One wrist motor of a robot arm turns a 60 mm steel drive tube through a toothed belt, and this is the pulley on the tube, whose seat measures 60.012 mm. The belt is 8M profile, 608 mm long and 12 mm wide, the shafts stand 160 mm apart, and both must turn at the same speed, up to 4,800 rpm with 30 N m at peak. From the tube's end, the belt runs between 1 and 13 mm and a ball bearing begins at 33 mm; a key 10 mm wide and 16 mm long, centred at 16 mm, stands up to 33.5 mm from the axis. The motor's pulley has a rim on the side of the tube's end only, the housing may warm by 50 K, and 400 a year are wanted.

Equal speeds and the given belt fix the teeth: (608 − 2 × 160) / 8 = 36. The pulley is turned from 7075, which is light on a fast shaft and strong enough for the teeth. The grooves are then milled and the keyway broached.

The toothed face is 14 mm wide. A rim 2 mm thick and 96 mm across stands on the bearing's side only. The motor's pulley guards the other edge, so the belt slips off toward the tube's end without a loose flange.

An 80 mm hub extends the bore to 32 mm, which covers the whole key and stops 1 mm short of the bearing. Above the keyway 6 mm of hub remains.

The bore of 59.94 mm is shrunk on. Aluminium grows more than steel, and 50 K take about 0.035 mm of a grip of roughly 0.07 mm. The fit still centres the pulley, while the key secures the torque.

CAD program (FreeCAD, mm):

```python
"""Roll tube pulley."""

import math

import FreeCAD as App
import Part
from FreeCAD import Vector


class Key:
    """A DIN 6885 key; floor is its seat's distance from the axis."""

    def __init__(self, width, height, length, floor):
        self.width = width
        self.height = height
        self.length = length
        self.floor = floor

    @property
    def way(self):
        return self.floor + self.height + 0.3


def polar(r, angle):
    return Vector(r * math.cos(math.radians(angle)), r * math.sin(math.radians(angle)), 0)


def chamfered(points):
    """An outline whose corners (u, v, c) are chamfered by c."""
    out = []
    for before, here, after in zip([points[-1], *points], points, [*points[1:], points[0]]):
        if len(here) == 2:
            out.append(here)
            continue
        for other in (before, after):
            share = here[2] / math.dist(here[:2], other[:2])
            out.append(tuple(a + (b - a) * share for a, b in zip(here[:2], other)))
    return out


SHRINK = 0.06
A4_KEY = Key(10, 6, 16, 27.5)
BELT_PITCH = 8
BELT_CORD = 0.69
GROOVE_R, GROOVE_DEPTH, GROOVE_FLARE, GROOVE_TIP_R = 2.65, 3.6, 6, 0.9  # ISO 13050 H8M: floor radius, depth, flank angle, tip radius
ARM_TEETH = 36
PULLEY_FACE = 14
PULLEY_RIM = 2
B6012 = (60, 95, 18)
A4_TUBE_PULLEY = (ARM_TEETH, B6012[0] - SHRINK, 80, 32, A4_KEY)


def turned(section):
    """Revolves a section of (radius, height) about the Z axis."""
    points = [Vector(r, 0, z) for r, z in section]
    face = Part.Face(Part.makePolygon(points + points[:1]))
    return face.revolve(Vector(0, 0, 0), Vector(0, 0, 1), 360)


def keyway(key, length):
    return Part.makeBox(key.way, key.width, length, Vector(0, -key.width / 2, 0))


def tip_radius(teeth):
    return round(teeth * BELT_PITCH / (2 * math.pi) - BELT_CORD, 2)


def pulley_section(teeth, bore_d, hub_d, length):
    bore_r, tip, rim = bore_d / 2, tip_radius(teeth), PULLEY_FACE + PULLEY_RIM
    return chamfered([
        (bore_r, 0, 0.5),
        (tip, 0, 0.8),
        (tip, PULLEY_FACE),
        (round(tip + 3), PULLEY_FACE),
        (round(tip + 3), rim),
        (hub_d / 2, rim),
        (hub_d / 2, length, 0.5),
        (bore_r, length, 0.5),
    ])


def groove_flank(teeth):
    """One side of the belt groove on the x axis: where its floor, flank and rounded tip end, and the centres of floor and tip."""
    tip, along, across = tip_radius(teeth), polar(1, GROOVE_FLARE), polar(1, GROOVE_FLARE + 90)
    floor = Vector(tip - GROOVE_DEPTH + GROOVE_R, 0, 0)
    start = floor + across * (GROOVE_R + GROOVE_TIP_R)
    crest = start + along * (math.sqrt((tip - GROOVE_TIP_R) ** 2 - start.dot(across) ** 2) - start.dot(along))
    low = floor + across * GROOVE_R
    high = crest - across * GROOVE_TIP_R
    top = crest * (tip / crest.Length)
    return low, high, top, floor, crest


def belt_groove(teeth):
    low, high, top, floor, crest = groove_flank(teeth)
    bend = (high + top) * 0.5 - crest
    middle = crest + bend * (GROOVE_TIP_R / bend.Length)
    outer = Vector(top.x + 2, top.y, 0)
    side = [
        Part.LineSegment(low, high).toShape(),
        Part.Arc(high, middle, top).toShape(),
        Part.LineSegment(top, outer).toShape(),
    ]
    edges = [
        Part.Arc(low, Vector(floor.x - GROOVE_R, 0, 0), Vector(low.x, -low.y, 0)).toShape(),
        *side,
        *[edge.mirror(Vector(0, 0, 0), Vector(0, 1, 0)) for edge in side],
        Part.LineSegment(outer, Vector(outer.x, -outer.y, 0)).toShape(),
    ]
    return Part.Face(Part.Wire(Part.sortEdges(edges)[0]))


def pulley(teeth, bore_d, hub_d, length, key):
    gap = belt_groove(teeth).extrude(Vector(0, 0, PULLEY_FACE))
    wheel = turned(pulley_section(teeth, bore_d, hub_d, length))
    wheel = wheel.cut([gap.rotated(Vector(0, 0, 0), Vector(0, 0, 1), 360 * i / teeth) for i in range(teeth)])
    wheel = wheel.cut(keyway(key, length))
    return wheel.removeSplitter()


result = pulley(*A4_TUBE_PULLEY)
Part.show(result)
```
